This piece closes the rear of a bedside table's drawer and also ends its travel, 3,000 a year. Measured from the lower edge of the drawer sides, which are 12 mm thick with outer faces 349 mm apart, the 6 mm drawer bottom lies at 9 mm, kickers pass overhead at 151 mm with 1.5 mm of play wanted, and two fixed stops, each 30 mm wide and 100 mm either side of the middle, reach up to 7 mm and catch the piece from the front with 100 N each. The drawer must run freely from 35% to 65% humidity.

The stops settle the lower edge. The back has to reach down past the drawer bottom to meet them, so it is as high as the sides, 149.5 mm, and overlaps the stops by 7 mm, or 5.5 mm once it has risen against the kickers. Plywood holds that height; pine could swell by more than the 1.5 mm of play.

It is 15 mm thick. The groove for the bottom is 5 mm deep and leaves 10 mm, which is the weakest place. There 100 N, over the 30 mm width of a stop, bends it at about 2.4 N/mm².

Six dovetail sockets at each end, 10 mm deep, tie it to the sides. They narrow toward the mouth, so the blow at the end of travel cannot draw the joint apart. The long edges are rounded 1 mm. The back is crosscut from strip, then grooved and dovetailed on the router, and needs no paint.

The part in OpenSCAD (millimetres):

```openscad
// Drawer back.

$fn = 96;

HEIGHT = 564;
BASE_W = 462;
LEG = 55;
PANEL_H = 208;
RAIL_H = 28;
TOP_T = 36;
GAP = 1.5;
PROUD = 1;  // runners and wear strips carry the drawer so far above the painted rail
SIDE_T = 12;
BACK_T = 15;
BOTTOM_T = 6;
GROOVE_DEPTH = 5;
WALL_EASE = 1;
// half-blind dovetails
TAILS = 6;
TAIL_PITCH = 25;
TAIL_L = 10;
TAIL_ANGLE = 8;
SOCKET_W = 14;
PLAY = 0.5;  // for the drawer bottom in its grooves
CROSS_SPAN = BASE_W - 2 * LEG;
TOP_Z = HEIGHT - TOP_T;
PANEL_Z = TOP_Z - PANEL_H;
UPPER_RAIL_Z = TOP_Z - RAIL_H;
LEDGE_H = RAIL_H + PROUD;
DRAWER_Z = PANEL_Z + LEDGE_H;
DRAWER_W = CROSS_SPAN - 2 * GAP;
DRAWER_H = UPPER_RAIL_Z - GAP - DRAWER_Z;
TAIL_Y = SIDE_T - SOCKET_W / 2;
TAIL_Z = [for (i = [0 : TAILS - 1]) DRAWER_H / 2 + (i - (TAILS - 1) / 2) * TAIL_PITCH];
GROOVE_W = BOTTOM_T + PLAY;
BOTH = [-1, 1];
eps = 0.01;

module board() {
    rotate([90, 0, 90])
        linear_extrude(height = DRAWER_W, center = true)
            offset(r = WALL_EASE)
                offset(delta = -WALL_EASE)
                    square([BACK_T, DRAWER_H]);
}

module socket() {
    depth = TAIL_L + eps;
    rotate([-90, 0, 0])
        hull()
            for (s = BOTH)
                translate([s * TAIL_Y, 0, 0])
                    cylinder(h = depth, r1 = SOCKET_W / 2,
                             r2 = SOCKET_W / 2 - depth * tan(TAIL_ANGLE));
}

module sockets() {
    for (z = TAIL_Z, s = BOTH)
        translate([s * DRAWER_W / 2, BACK_T - TAIL_L, z])
            socket();
}

module bottom_groove() {
    translate([0, BACK_T, TAIL_Z[0]])
        cube([DRAWER_W + 2 * eps, 2 * GROOVE_DEPTH, GROOVE_W], center = true);
}

difference() {
    board();
    sockets();
    bottom_groove();
}
```
